- Fixed bottom tube of a telescopic robot lift; 100 a year.
- Datum: column axis at the foot, x right, y aft.
- Foot: stands on a 12.7 mm plate with M8 clearance holes at (±52.5, ±67.5).
- Top: a nut plate lies at z = 504.6 and uses the two front positions of the same pattern. It carries 1.6 kN in work.
- The next tube slides outside, its inner faces at x = ±71 and y = ±86. Leave 6 mm all round for its slides, which run on your outer faces.
- Slides fixed to your top end, centred 22 mm below it: front and left, a 12 mm peg and M3 screws at ±30 mm; rear and right, two 10 mm pegs at ±12 mm.
- A 60 mm square motor, centred at (−29.7, 17.8), sinks into the mouth.
- A cable clamp inside the front wall takes M3 screws at x = −9.5 and 27.5, z = 390.3.
- Bending moment: 270 N·m.

The tube needs the same section all the way up, screw threads at both ends and smooth outer faces. An extrusion in 6063 gives all three, and leaves only sawing, drilling, reaming and tapping.

The 6 mm slide gap sets the outside at 130 × 160 mm. With 3 mm walls, the motor clears the left wall by 2.3 mm. Strength isn't the limit: 270 N·m on a section modulus of over 100,000 mm³ stays under 3 MPa.

The corners are chamfered 15 mm outside and 29 mm inside. That leaves 14 mm of metal across each corner for a 6.8 mm port, which is tapped M8 for 22 mm at both ends. At the foot, two screws share a sideways moment over 105 mm, about 1.3 kN each.

The slides' pegs sit in holes through the wall, so the drag doesn't hang on the small screws. Hard anodising gives the sliding faces a wear surface.

The model, in build123d:

```python
"""Lower column."""

import math
from types import SimpleNamespace as Sizes
from build123d import *

TABLE_Z = 257
TABLE_T = 12.7
TABLE_TOP = TABLE_Z + TABLE_T
STAGE = 250  # stroke of each of the two lift stages
FRAME_Z = 1347
PITCH = {1.6: 0.35, 2: 0.4, 2.5: 0.45, 3: 0.5, 4: 0.7, 5: 0.8, 6: 1, 8: 1.25}
CORE = {1.6: 1.25, 2: 1.6, 2.5: 2.05, 3: 2.5, 4: 3.3, 5: 4.2, 6: 5, 8: 6.8}
CLEAR = {1.6: 1.8, 2: 2.4, 2.5: 2.9, 3: 3.4, 4: 4.5, 5: 5.5, 6: 6.6, 8: 9}
COUNTERBORE = {1.6: 3.5, 2: 4.4, 2.5: 5.1, 3: 6.5, 4: 7.8, 5: 9.5, 6: 11, 8: 14.5}
CUT = Mode.SUBTRACT
XY = Plane.XY
XZ = Plane.XZ


def loop(corners):
    """A closed wire through corners (x, y) or (x, y, radius)."""
    points, runs = [Vector(c[0], c[1]) for c in corners], []
    for k, (p, corner) in enumerate(zip(points, corners)):
        radius = corner[2] if len(corner) > 2 else 0
        if not radius:
            runs.append((p,))
            continue
        a, b = (points[k - 1] - p).normalized(), (points[(k + 1) % len(points)] - p).normalized()
        half = math.acos(a.dot(b)) / 2
        reach = radius / math.tan(half)
        runs.append((p + a * reach, p + (a + b).normalized() * (radius / math.sin(half) - radius), p + b * reach))
    edges = []
    for run, following in zip(runs, runs[1:] + runs[:1]):
        if len(run) == 3:
            edges.append(Edge.make_three_point_arc(*run))
        if (following[0] - run[-1]).length > 1e-6:
            edges.append(Edge.make_line(run[-1], following[0]))
    return Wire(edges)


def outline(corners):
    return Face(loop(corners))


def both_sides(half):
    """Corners mirrored about x = 0."""
    return [*half, *((-c[0], *c[1:]) for c in reversed(half))]


def disc(d, at=(0, 0)):
    return Face(Wire.make_circle(d / 2, Plane((*at, 0))))


def four(x, y, at=(0, 0)):
    return [(at[0] + sx * x, at[1] + sy * y) for sx in (-1, 1) for sy in (-1, 1)]


def pad(sketch, start, end, plane=XY, mode=Mode.ADD):
    """Extrudes a face, or a list of corners, between two heights above a plane."""
    face = sketch if not isinstance(sketch, list) else outline(sketch)
    extrude(plane.offset(start) * face, amount=end - start, dir=plane.z_dir, mode=mode)


def seats(plane, height, spots, side=1):
    """Places on a face at that height, with z out of the metal: along the plane's normal, or against it for side -1."""
    return [plane.location * Pos(x, y, height) * Rot(0 if side > 0 else 180, 0, 0) for x, y in spots]


def drilled(places, *steps):
    """Holes of steps (diameter, depth), or (diameter, depth, diameter at that depth) for a cone."""
    profile, top = [(0, 0)], 0
    for d, depth, *cone in steps:
        for point in ((d / 2, -top), ((cone[0] if cone else d) / 2, -depth)):
            if point != profile[-1]:
                profile.append(point)
        top = depth
    drill = Solid.revolve(XZ * outline(profile + [(0, -top)]), 360, Axis.Z)
    add([drill.moved(p) for p in places], mode=CUT)


def tapped(places, m, depth, through=False):
    drilled(places, (m, depth), *([] if through else [(CORE[m], depth + 2 * PITCH[m])]))


def cleared(places, m, depth, counterbore=0):
    drilled(places, *([(COUNTERBORE[m], counterbore)] if counterbore else []), (CLEAR[m], depth))


def flat(corners, *openings):
    """A blank: an outline less openings, each a list of corners or (diameter, centres)."""
    wires = [w for o in openings for w in ([loop(o)] if isinstance(o, list) else [disc(o[0], at).outer_wire() for at in o[1]])]
    return Face(loop(corners), wires)


def column_tube(width, corner, inner_corner, m, bottom, top):
    half, deep = width / 2, width / 2 + 15
    port = (corner + inner_corner + 2 * TUBE_T) / 4
    return Sizes(half=half, deep=deep, corner=corner, inner_corner=inner_corner, m=m, bottom=bottom, top=top, length=top - bottom, ports=four(half - port, deep - port))


TUBE_T = 3
CARRIER_Z = 1047
NUT_FLANGE = 10
NUT_PLATE_T = 12.7
NUT_SEAT = CARRIER_Z - STAGE - NUT_FLANGE
LOWER = column_tube(130, 15, 29, 8, TABLE_TOP, NUT_SEAT - NUT_PLATE_T)
MIDDLE = column_tube(148, 12, 25, 6, 586, CARRIER_Z)
UPPER = column_tube(166, 9, 22, 8, 857, FRAME_Z)
PAD_PITCH = 30
PAD_DOWN = 22
PEG_D = 12
PAD_TURNS, GIB_TURNS = (0, 270), (90, 180)
GIB_PEGS = (-12, 12)
GIB_PEG_D = 10
TOP_SETTERS, BOTTOM_SETTERS, SETTER, KEY_HOLE = (-24, 24), (-33, 33), (5, 5), 3.5
MIDDLE.pad_screw, UPPER.pad_screw = 27, 35
COLUMN_WAY = (9, 61)
BAND_W = 28
BAND_CLAMP_Z = 660
BAND_SCREWS = [(-BAND_W / 2 - 4.5, 0), (BAND_W / 2 + 4.5, 0)]
EDGE_HOLES = [(x, 38 + k * 54) for x in (-73, 73) for k in range(5)]  # M4, for clips along the upper tube's edges


def octagon(half, deep, corner, radius=0):
    return both_sides([(half - corner, -deep, radius), (half, corner - deep, radius), (half, deep - corner, radius), (half - corner, deep, radius)])


def tube_outline(tube):
    return octagon(tube.half, tube.deep, tube.corner, 4)


def tube_hollow(tube):
    return octagon(tube.half - TUBE_T, tube.deep - TUBE_T, tube.inner_corner, 4)


def tube_faces(tube, z, turns, out=0, across=(0,)):
    """Places on those faces of a tube, z outward."""
    return [Rot(0, 0, turn) * Pos(x, -(tube.half if turn % 180 else tube.deep) - out, z) * Rot(90, 0, 0) for turn in turns for x in across]


def around(spots, at):
    return [(at[0] + x, at[1] + y) for x, y in spots]


tube = LOWER

with BuildPart() as part:
    pad(flat(tube_outline(tube), tube_hollow(tube), (CORE[tube.m], tube.ports)), 0, tube.length)
    drilled(seats(XY, tube.length, tube.ports), (tube.m, 22))
    if tube is LOWER:
        drilled(seats(XY, 0, tube.ports, -1), (tube.m, 22))
        cleared(seats(XZ, tube.deep, around(BAND_SCREWS, (COLUMN_WAY[0], BAND_CLAMP_Z - tube.bottom))), 3, TUBE_T)
    else:
        cleared(tube_faces(tube, tube.pad_screw, PAD_TURNS + GIB_TURNS), 4, TUBE_T)
        tapped(tube_faces(tube, tube.pad_screw, GIB_TURNS, across=BOTTOM_SETTERS), SETTER[0], TUBE_T, through=True)
        inner_row = (LOWER if tube is MIDDLE else MIDDLE).top - PAD_DOWN
        drilled(tube_faces(tube, inner_row - tube.bottom, GIB_TURNS, across=TOP_SETTERS), (KEY_HOLE, TUBE_T))
    if tube is UPPER:
        tapped(seats(XZ, tube.deep, EDGE_HOLES), 4, 3.5)
    else:
        row = tube.length - PAD_DOWN
        tapped(tube_faces(tube, row, PAD_TURNS, across=(-PAD_PITCH, PAD_PITCH)), 3, TUBE_T, through=True)
        drilled(tube_faces(tube, row, PAD_TURNS), (PEG_D, TUBE_T))
        drilled(tube_faces(tube, row, GIB_TURNS, across=GIB_PEGS), (GIB_PEG_D, TUBE_T))

result = part.part
```
